This link joins the shoulder and elbow drives of a small robot arm and hides the wiring between them.
- Datum: shoulder axis z, with x towards the elbow. The elbow axis is parallel, at x = 266 mm.
- Shoulder drive: output face at z = 99.5, boss 39.96 mm in diameter, twelve M3 threads on a 62 mm circle. Its fixed race, 90 mm in diameter, reaches z = 86.5, and the screw heads on it z = 89.5. A seal runs on the link's rim at z = 83.
- Elbow drive: output face at z = 92, boss 33.96 mm, twelve M3 threads on a 54 mm circle. Race 80 mm, up to z = 80, its screw heads up to z = 83. Rim at z = 73.
- Each drive also has a 3 mm dowel on its screw circle.
- Round covers, 78 and 70 mm in diameter, close the far side at z = 130 and 121. Each has two M3 screws, on circles of 62 and 56 mm, and a spigot with an O-ring that seals in a bore of 76.6 and 68.6 mm.
- A bracket at each drive holds the wires. Its M2.5 screw goes into the link at x = 28, y = -1 and at x = 242, y = 1.
- Torque at the shoulder: 57 N m steady, 107 N m peak.
- Splashes and dust. 800 a year.

Both drives must be bolted from inside, and wires run between them, so the link is a closed hollow with a hand hole opposite each drive. The holes, 71.5 and 63.5 mm wide, let a key reach every screw. They are narrower than the hollow, so its core must be broken out: I sand-cast the link in A356 with nominal 4.5 mm walls.

Its ends are round about the two axes. At x = 140 it narrows to about 72 mm at the drives' side and 48 mm at the back, 53 mm deep. The 107 N m peak gives only about 8 MPa there.

The webs are 7.5 mm thick and spot-faced to 6 mm under the screw heads. Skirts of 91 and 81 mm bore clear the fixed races by 0.5 mm all round. Both hubs are milled in one clamping, because any tilt between them would put the elbow axis out of parallel. Paint protects the outside.

The part in FreeCAD (millimetres):

```python
"""Upper arm."""

import math
import FreeCAD as App
import Part
from FreeCAD import Vector

UPPER_ARM = 266
CLEARANCE = {2: 2.4, 2.5: 2.7, 3: 3.4, 6: 6.6}
COUNTERBORE = {2: 4.2, 2.5: 5, 3: 6.5}
LEAD_IN = 0.5
DOWEL_SLIP = 3.02
RECESS = 9  # the seat lies this deep in the housing
CASING_FLANGE = 4.5
PLATE = 3
OUTPUT_FLANGE = 4.5
FLANGE_SCREWS = (90, 270)
WALL = 4.5
WEB = 6  # flange of a link
WEB_SPOT = 1.5  # depth of the spot faces in it
LUG = 10
COVER_SINK, COVER_LAND = 2.2, 0.7  # the bore for its spigot
SEAL_RAMP = 20
BORE_RAMP = 1.1
COVER_LUG = 7
SCOOP_RISE = 10


class Size:
    """The sizes of one two-axis module."""

    def __init__(self, gear, band, band_width, barrel, cover, cover_circle, race, race_width,
                 hat, spline, spline_width, link_screws, pilot, bracket_spot):
        self.band = band
        self.band_width = band_width  # from the housing to the link
        self.barrel = barrel  # from the crossing of the axes to the end of the barrel
        self.cover = cover
        self.cover_circle = cover_circle
        self.race = race
        self.spline = spline
        self.link_screws = link_screws  # in each quarter turn
        self.pilot = pilot
        self.bracket_spot = bracket_spot

        self.spline_circle = spline - {20: 8}.get(gear, 6)
        self.opening = self.spline_circle + 9.5
        self.collar = band + 0.5
        self.bracket_at = (self.spline_circle / 2 - 3, -1)
        self.cover_bore = cover - 2 * COVER_LAND
        self.z_hat = CASING_FLANGE + PLATE
        self.z_race = self.z_hat + hat + race_width
        self.z_spline = self.z_race + 1 + spline_width
        self.z_link = self.z_spline + OUTPUT_FLANGE
        self.z_web = self.z_link + WEB
        self.z_rim = RECESS + band_width


LARGE = Size(gear=20, band=95, band_width=15.5, barrel=67.5, cover=78, cover_circle=62,
             race=90, race_width=17.5, hat=3, spline=70, spline_width=7.5, link_screws=(22.5, 45, 67.5),
             pilot=40, bracket_spot=14)
MEDIUM = Size(gear=17, band=85, band_width=10.5, barrel=62.5, cover=70, cover_circle=56,
              race=80, race_width=16, hat=3, spline=60, spline_width=6.5, link_screws=(22.5, 45, 67.5),
              pilot=34, bracket_spot=15)
UPPER_ARM_ROWS = (
    ((0, 84), (0, 130.7), 49, 45.5, 0.3, 0.3, 2, 4.5),
    ((14, 84), (14, 132), 47.5, 43.5, 0.8, 0.8, 2.5, 4.5),
    ((42, 84), (42, 135), 42, 36, 1.5, 1.5, 4, 4),
    ((85, 83), (85, 136), 38, 27.5, 2, 1.5, 4, 4),
    ((140, 81), (140, 134), 36, 24, 2, 1.5, 4, 4),
    ((190, 77.5), (190, 130.5), 36, 26, 2, 1.5, 4, 4),
    ((232, 74.5), (232, 126), 38.5, 33.5, 1.5, 1.5, 4, 4),
    ((254, 74), (254, 123), 43, 39, 0.8, 0.8, 2.5, 4),
    ((UPPER_ARM, 74), (UPPER_ARM, 121.7), 44, 41, 0.3, 0.3, 2, 4))
SHOULDER_SEAT = 130
ELBOW_SEAT = 121
SHOULDER_SCOOP = (116, 60)
ELBOW_SCOOP = (92, 47)
NO_TURN = App.Rotation()
HALF_TURN = App.Rotation(Vector(0, 0, 1), 180)
SHOULDER_HUB = App.Placement(Vector(0, 0, LARGE.barrel - RECESS), NO_TURN)
ELBOW_HUB = App.Placement(Vector(UPPER_ARM, 0, MEDIUM.barrel - RECESS), HALF_TURN)
SHOULDER_COVER = App.Placement(Vector(0, 0, SHOULDER_SEAT), NO_TURN)
ELBOW_COVER = App.Placement(Vector(UPPER_ARM, 0, ELBOW_SEAT), HALF_TURN)


def circle(d, angles):
    return [(d / 2 * math.cos(math.radians(a)), d / 2 * math.sin(math.radians(a))) for a in angles]


def link_holes(s):
    return circle(s.spline_circle, [quarter + a for quarter in range(0, 360, 90) for a in s.link_screws])


def dowel_hole(s):
    return circle(s.spline_circle, [180])


def placed(shape, at):
    return shape.transformed(at.toMatrix())


def bores(at, z, points, d, depth):
    """Plain holes down from a height in a frame; a negative depth goes the other way."""
    low = min(z, z - depth)
    return [placed(Part.makeCylinder(d / 2, abs(depth), Vector(x, y, low)), at) for x, y in points]


def corners(profile):
    """Points (radius, z) of a profile of (diameter, z) or (diameter, z, chamfer)."""
    plain = [Vector(p[0] / 2, 0, p[1]) for p in profile]
    points = []
    for k, p in enumerate(profile):
        if len(p) > 2:
            for q in (plain[k - 1], plain[(k + 1) % len(plain)]):
                points.append(plain[k] + (q - plain[k]).normalize() * p[2])
        else:
            points.append(plain[k])
    return points


def notches(at, z, d, angles, width, height):
    """Round-ended slots that run outward from a circle."""
    r, w = d / 2, width / 2
    a, b = Vector(r, w, z), Vector(r, -w, z)
    c, e = Vector(r + 30, -w, z), Vector(r + 30, w, z)
    outline = Part.Wire([Part.Arc(a, Vector(r - w, 0, z), b).toShape(),
                         Part.makeLine(b, c), Part.makeLine(c, e), Part.makeLine(e, a)])
    slot = Part.Face(outline).extrude(Vector(0, 0, height))
    return [placed(slot.rotated(Vector(0, 0, 0), Vector(0, 0, 1), angle), at) for angle in angles]


def arc_middle(centre, p, q):
    """The middle of the short arc from p to q about a centre."""
    return centre + ((p + q) * 0.5 - centre).normalize() * p.distanceToPoint(centre)


def corner_round(one, two, corner, r):
    """Start, middle and end of the fillet in the corner of two circles."""
    r1, r2 = one.Radius - r, two.Radius - r
    between = two.Center - one.Center
    d = between.Length
    x = between * (1 / d)
    y = Vector(-x.y, x.x, 0)
    along = (r1 ** 2 - r2 ** 2 + d ** 2) / (2 * d)
    off = math.sqrt(r1 ** 2 - along ** 2)
    centre = min((one.Center + x * along + y * (side * off) for side in (1, -1)),
                 key=lambda p: p.distanceToPoint(corner))
    start = one.Center + (centre - one.Center) * (one.Radius / r1)
    end = two.Center + (centre - two.Center) * (two.Radius / r2)
    return start, arc_middle(centre, start, end), end


def link_section(row, wall, half=False):
    """The outline of a row, or only its half on the +y side."""
    (x0, z0), (x1, z1), belly, back, belly_crown, back_crown, belly_round, back_round = row
    across = Vector(x1 - x0, 0, z1 - z0)
    low, high = wall, across.Length - wall
    across.normalize()
    a = Vector(low + belly_crown, belly - wall, 0)
    b = Vector(high - back_crown, back - wall, 0)
    bulge = 0.1 + (belly - back) / 6

    def flip(p):
        return Vector(p.x, -p.y, 0)

    def place(p):
        return Vector(x0, 0, z0) + across * p.x + Vector(0, p.y, 0)

    bottom, top = Vector(low, 0, 0), Vector(high, 0, 0)
    chord = (b - a).normalize()
    belly_circle = Part.Circle(flip(a), bottom, a)
    side_circle = Part.Circle(a, (a + b) * 0.5 + Vector(-chord.y, chord.x, 0) * bulge, b)
    back_circle = Part.Circle(b, top, flip(b))
    first = corner_round(belly_circle, side_circle, a, belly_round)
    last = corner_round(side_circle, back_circle, b, back_round)
    side = [first, (first[2], arc_middle(side_circle.Center, first[2], last[0]), last[0]), last]
    start, end = first[0], last[2]
    if half:
        arcs = [(bottom, arc_middle(belly_circle.Center, bottom, start), start)] + side
        arcs.append((end, arc_middle(back_circle.Center, end, top), top))
    else:
        arcs = [(flip(start), bottom, start)] + side + [(end, top, flip(end))]
        arcs += [(flip(r), flip(q), flip(p)) for p, q, r in reversed(side)]
    edges = [Part.Arc(place(p), place(q), place(r)).toShape() for p, q, r in arcs]
    if half:
        edges.append(Part.makeLine(place(top), place(bottom)))
    return Part.Wire(edges)


def link_body(rows, wall=0):
    """A loft through the rows, closed round at each end about the joint's axis."""
    body = Part.makeLoft([link_section(row, wall) for row in rows], True, False, False, 8)
    for k, way in ((0, 1), (-1, -1)):
        (x0, z0), (x1, z1) = rows[k][:2]
        half = Part.Face(link_section(rows[k], wall, half=True))
        end = half.revolve(Vector(x0, 0, z0), Vector(way * (x1 - x0), 0, way * (z1 - z0)), 180)
        body = body.fuse(end).removeSplitter()
    return body


def scoop(s, seat, ramp, grow=0):
    """The ramp by which a link's back falls to the seat of a cover."""
    up = Vector(0, 0, 1)
    low = Part.Circle(Vector(0, 0, -grow), up, s.cover / 2 + 0.5 + grow / 2)
    high = Part.Circle(Vector(-ramp[1], 0, SCOOP_RISE - grow), up, ramp[0] + grow / 2)
    hollow = Part.makeLoft([Part.Wire(low.toShape()), Part.Wire(high.toShape())], True)
    return placed(hollow, seat)


def hub_block(s, hub):
    """Keeps the core off a link's skirt and web."""
    return bores(hub, s.z_web + WEB_SPOT, [(0, 0)], s.race + 2 * WALL, s.z_web)[0]


def hub_collar(s, hub):
    return bores(hub, s.z_rim, [(0, 0)], s.collar, -11)[0]


def hub_profile(s):
    """The room for gear and output flange, and the pilot bore."""
    heads = s.z_race + 4
    return [(0, s.z_rim), (s.race + 1 + 2 * LEAD_IN, s.z_rim), (s.race + 1, s.z_rim + LEAD_IN), (s.race + 1, heads), (s.spline + 12, heads), (s.spline + 12, s.z_link),
            (s.pilot, s.z_link, LEAD_IN), (s.pilot, s.z_web + WEB_SPOT), (0, s.z_web + WEB_SPOT)]


def hub_features(arm, s, hub):
    """Where a link is bolted to an output: recess, pilot, dowel and screw circle."""
    points = corners(hub_profile(s))
    half = Part.Face(Part.makePolygon(points + points[:1]))
    arm = arm.cut(placed(half.revolve(Vector(0, 0, 0), Vector(0, 0, 1), 360), hub))
    arm = arm.cut(bores(hub, s.z_web, link_holes(s), CLEARANCE[3], WEB))
    arm = arm.cut(bores(hub, s.z_link, dowel_hole(s), DOWEL_SLIP, -WEB))
    arm = arm.cut(bores(hub, s.z_web, link_holes(s) + dowel_hole(s), COUNTERBORE[3], -WEB_SPOT))
    arm = arm.cut(bores(hub, s.z_web, [s.bracket_at], s.bracket_spot, -WEB_SPOT))
    return arm.cut(bores(hub, s.z_web, [s.bracket_at], 2.5, WEB))


def cover_rim(room, s, seat, ramp):
    """Keeps the core off the rim under a cover, and opens the hand hole in it."""
    room = room.cut(scoop(s, seat, ramp, WALL))
    room = room.fuse(bores(seat, 0, [(0, 0)], s.opening, WALL + 1)[0]).removeSplitter()
    # the two lugs for the cover's screws
    return room.cut(notches(seat, -COVER_LUG, s.cover_circle, FLANGE_SCREWS, LUG, COVER_LUG))


def flare(length):
    """What an O-ring's lead-in of this length takes off a diameter."""
    return 2 * length * math.tan(math.radians(SEAL_RAMP))


def cover_features(arm, s, seat):
    arm = arm.cut(bores(seat, 0, [(0, 0)], s.cover_bore, COVER_SINK))
    lead_in = Part.makeCone(s.cover_bore / 2, (s.cover_bore + flare(BORE_RAMP)) / 2, BORE_RAMP, Vector(0, 0, -BORE_RAMP))
    arm = arm.cut(placed(lead_in, seat))
    return arm.cut(bores(seat, 0, circle(s.cover_circle, FLANGE_SCREWS), 3, COVER_LUG))


def upper_arm_outside():
    arm = link_body(UPPER_ARM_ROWS)
    arm = arm.fuse(hub_collar(LARGE, SHOULDER_HUB)).removeSplitter()
    return arm.fuse(hub_collar(MEDIUM, ELBOW_HUB)).removeSplitter()


def upper_arm_room():
    room = link_body(UPPER_ARM_ROWS, WALL)
    room = room.cut(hub_block(LARGE, SHOULDER_HUB))
    room = room.cut(hub_block(MEDIUM, ELBOW_HUB))
    room = cover_rim(room, LARGE, SHOULDER_COVER, SHOULDER_SCOOP)
    return cover_rim(room, MEDIUM, ELBOW_COVER, ELBOW_SCOOP)


arm = upper_arm_outside()
arm = arm.cut(scoop(LARGE, SHOULDER_COVER, SHOULDER_SCOOP))
arm = arm.cut(scoop(MEDIUM, ELBOW_COVER, ELBOW_SCOOP))
arm = arm.cut(upper_arm_room())
arm = hub_features(arm, LARGE, SHOULDER_HUB)
arm = hub_features(arm, MEDIUM, ELBOW_HUB)
arm = cover_features(arm, LARGE, SHOULDER_COVER)
arm = cover_features(arm, MEDIUM, ELBOW_COVER)

result = arm.removeSplitter()
Part.show(result)
```
